- This panel carries a 5 kg electronics backpack on a worn robot and faces the wearer's back.
- Datum: hip axis at mid-width; y across, z up.
- Cross tube in front, at z = 88: M6 bolts at y = ±58, 78, 98 and 118; M5 at ±20.
- M5 screws for battery tray and lumbar bracket: y = ±47, z = 135. For two posts: y = ±135, z = 135 and 325.
- Power board, 110 x 76 mm, centred at z = 306: M3 screws 102 x 68 mm apart. Nothing may reach it from the front.
- Two hot resistors, centred at y = ±18, z = 205: two M3 screws each, 21 mm apart across and 40 mm up; no room for nuts.
- Two batteries at y = ±89. A 25 mm strap round each crosses the panel at z = 117 and 256.
- Room: 320 mm wide, z = 60 to 368, where a deck lies over the top edge. Keep it light.

A flat panel needs no bends, so it is cut from 7075 sheet, 306 by 300 mm, with the small holes drilled in a jig.

Even lying level, 5 kg acting 130 mm above the tube bends the row of bolt holes with only 6.4 N m. About 242 mm of width remains there, so the stress is 17 MPa. Strength doesn't set the thickness; the resistors do. Their screws thread straight into the panel, and 3.04 mm gives an M3 six turns.

The middle stays solid: it spreads the resistors' heat and covers the power board. Weight comes out beside the resistors, through two windows with 12 mm corners that save about 77 g; the batteries block them. Beside the power board the panel stays closed. Two more windows there, of 44 by 88 mm, would save another 64 g, but even 22 mm away from the board they would let a finger reach round to it.

The straps pass through slots of 27 by 5 mm. The panel's own corners are rounded to 8 mm, and its edges are broken on both faces, as it faces a person's back.

The part in CadQuery (millimetres):

```python
"""Back plate. x across the wearer, y up the back. It is closed in front of the power board."""

import cadquery as cq

BACK_T = 3.04
THIN = 1.9
WEBBING = 1.5
CLEAR = {2.5: 2.9, 3: 3.4, 4: 4.5, 5: 5.5, 6: 6.6, 8: 9}  # clearance holes, ISO 273
STRAP_SLOT = (40, 5)
ARM_Z = 88
CROSS_SCREW = 20
CROSS_HOLES = [58 + 20 * k for k in range(4)]
BACK_Z = (68, 368)
PACK_W = 306
LUMBAR_Z = 135
LUMBAR_SCREWS = 47
POST_Z = 230
POST_BACK_SCREWS = (135, 95)
BATTERY = (72, 62, 135)
BATTERY_Y = 89
BATTERY_Z = 120
BATTERY_STRAP_Z, BATTERY_STRAP_SPAN, BATTERY_STRAP_W = BATTERY_Z + (BATTERY[2] - THIN) / 2, BATTERY[2] + THIN + WEBBING, 25
BACK_WINDOWS = [((91, 205), (58, 80))]  # middle and size, on both sides; the batteries block them, and none lies beside the power board
POWER = (110, 76)
POWER_Z = 306
BOARD_EDGE = 4
RESISTOR_Y = (18, -18)
RESISTOR_Z = 205
RESISTOR_SCREWS = (40, 21)
RESISTOR_HOLES = [(y + hand * RESISTOR_SCREWS[1] / 2, RESISTOR_Z + hand * RESISTOR_SCREWS[0] / 2) for y in RESISTOR_Y for hand in (-1, 1)]


def both_sides(points):
    return [(hand * y, z) for hand in (-1, 1) for y, z in points]


plate = (
    cq.Workplane("XY")
    .center(0, sum(BACK_Z) / 2)
    .rect(PACK_W, BACK_Z[1] - BACK_Z[0])
    .extrude(BACK_T)
    .edges("|Z")
    .fillet(8)
)

strap_slots = (
    cq.Workplane("XY")
    .center(0, BATTERY_STRAP_Z)
    .rarray(2 * BATTERY_Y, BATTERY_STRAP_SPAN, 2, 2)
    .rect(BATTERY_STRAP_W + 2, STRAP_SLOT[1])
    .extrude(BACK_T)
    .edges("|Z")
    .fillet(1)
)
plate = plate.cut(strap_slots)

for middle, size in BACK_WINDOWS:
    windows = (
        cq.Workplane("XY")
        .pushPoints(both_sides([middle]))
        .rect(*size)
        .extrude(BACK_T)
        .edges("|Z")
        .fillet(12)
    )
    plate = plate.cut(windows)

plate = (
    plate.faces(">Z")
    .workplane(origin=(0, 0, BACK_T))
    .pushPoints(both_sides([(y, ARM_Z) for y in CROSS_HOLES]))
    .hole(CLEAR[6])
    .pushPoints(both_sides([(CROSS_SCREW, ARM_Z), (LUMBAR_SCREWS, LUMBAR_Z), *[(POST_BACK_SCREWS[0], POST_Z + way * POST_BACK_SCREWS[1]) for way in (-1, 1)]]))
    .hole(CLEAR[5])
    .pushPoints(RESISTOR_HOLES)
    .hole(3)
    .center(0, POWER_Z)
    .rarray(POWER[0] - 2 * BOARD_EDGE, POWER[1] - 2 * BOARD_EDGE, 2, 2)
    .hole(CLEAR[3])
)

result = plate
```
